Between a robot vacuum's suction tube and its removable dust bin there is a gap that must not leak. Please design the seal; we fit 100,000 a year.

Take the tube's upper end as zero height and the middle of its port as centre. The port is 66 x 6.5 mm with 1 mm corners. The tube's end face round it measures 71.4 x 11.9 mm outside. The bin's flat underside has a port of the same size. It stands at 2.0 mm when pushed fully home, and at 2.2 mm once its catches have taken up their play. The bin can lie up to 0.7 mm off centre either way.

A surrounding floor has an opening of 74.2 x 14.7 mm for the seal. Suction reaches 1,200 Pa, in dusty air. The bin comes straight up and out, perhaps every day, and the seal must stay with the tube. Its push on the bin should be light, since two small catches hold it.

The seal must take up a gap that varies between 2.0 and 2.2 mm, and push only lightly. Soft foam, 3 mm thick, is squeezed by 1.0 mm with the bin pressed home and still by 0.8 mm when the bin has risen to its catches. A solid rubber ring squeezed that far would push much harder.

It is die-cut from self-adhesive sheet. The adhesive side sits on the tube, so the seal stays behind when the bin lifts away.

The opening repeats the port, 66 x 6.5 mm with 1 mm corners, and leaves no step in the air's way. The ring is 3.1 mm wide all round. That covers the tube's whole end face, 2.7 mm wide, with about 0.4 mm to spare. The spare foam has nothing under it and doesn't count as seal, so if the bin lies 0.7 mm off centre, 2.0 mm still seals.

Outside it measures 72.2 x 12.7 mm and clears the surrounding opening by 1 mm a side. How well the foam recovers after long squeezing has to be tested.

The model, in CadQuery:

```python
"""Mouth seal."""

import cadquery as cq

SEAL_T = 3
SEAL_W = 3.1
PORT = (66, 6.5)


def centred(width, length, radius):
    return cq.Sketch().rect(width, length).vertices().fillet(radius)


seal = (
    cq.Workplane("XY")
    .placeSketch(centred(PORT[0] + 2 * SEAL_W, PORT[1] + 2 * SEAL_W, SEAL_W))
    .extrude(SEAL_T)
)
port = cq.Workplane("XY").placeSketch(centred(*PORT, 1)).extrude(SEAL_T)

result = seal.cut(port)
```
